The connector box at the back of a palletizing robot is closed by a flat screwed panel. Dust and splashes must stay out to IP54, and the panel comes off for service. This part seals the joint.

Sizes are in mm from the middle of the box's lower edge.
- Both faces are 190 wide and 192 high, with 6 mm radii at the top corners.
- The frame's opening is 154 wide and runs from 9 to 180 high, with 4 mm corners; it must stay free for connectors.
- Six M5 screws stand at 84 either side, at heights 18, 95 and 172. Each passes a round metal spacer, 8 across and 2 long, which sets the gap between the faces.
- The frame is welded sheet and not perfectly flat.
- Needed: 60 a year.

The spacers fix the gap at 2 mm, so the seal's free thickness decides how hard it presses. I choose 3 mm closed-cell foam; open cells, squeezed only this much, would soak up splashes and let them through. Tightening the panel squeezes it by a third, which takes up the unevenness of a welded frame, and the metal spacers stop the screws from crushing it further.

The ring fills the whole land: 18 mm at the sides, 12 at the top and 9 at the bottom. Its inner edge follows the frame's opening, so nothing hangs in the way of the connectors. Six 8 mm holes fit round the spacers and leave 3 mm of foam on the inner side of each.

It is laser-cut in one piece, so there are no joints at the corners to leak and no cutting die to pay for.

CAD program (CadQuery, mm):

```python
"""Box gasket."""

import cadquery as cq

BOX_W = 190
BOX_H = 192
BOX_T = 3
BOX_BEND = 3
FRAME_SIDE = 15
FRAME_BAR = 9
GASKET_T = 3
GASKET_SPACER_D = 8
PANEL_SCREWS = [(y * 84, z) for y in (-1, 1) for z in (18, 95, 172)]


def box_end(inset):
    """The outline of the connector box seen from behind."""
    half, top, radius = BOX_W / 2 - inset, BOX_H - inset, BOX_BEND + BOX_T - inset
    return (
        cq.Sketch()
        .polygon([(-half, 0), (half, 0), (half, top), (-half, top), (-half, 0)])
        .vertices(">Y")
        .fillet(radius)
    )


def box_opening():
    return (
        cq.Workplane("XY")
        .center(0, (BOX_H - BOX_T) / 2)
        .rect(BOX_W - 2 * (BOX_T + FRAME_SIDE), BOX_H - BOX_T - 2 * FRAME_BAR)
        .extrude(GASKET_T)
        .edges("|Z")
        .fillet(4)
    )


gasket = (
    cq.Workplane("XY")
    .placeSketch(box_end(0))
    .extrude(GASKET_T)
    .cut(box_opening())
    .pushPoints(PANEL_SCREWS)
    .circle(GASKET_SPACER_D / 2)
    .cutThruAll()
)

result = gasket
```
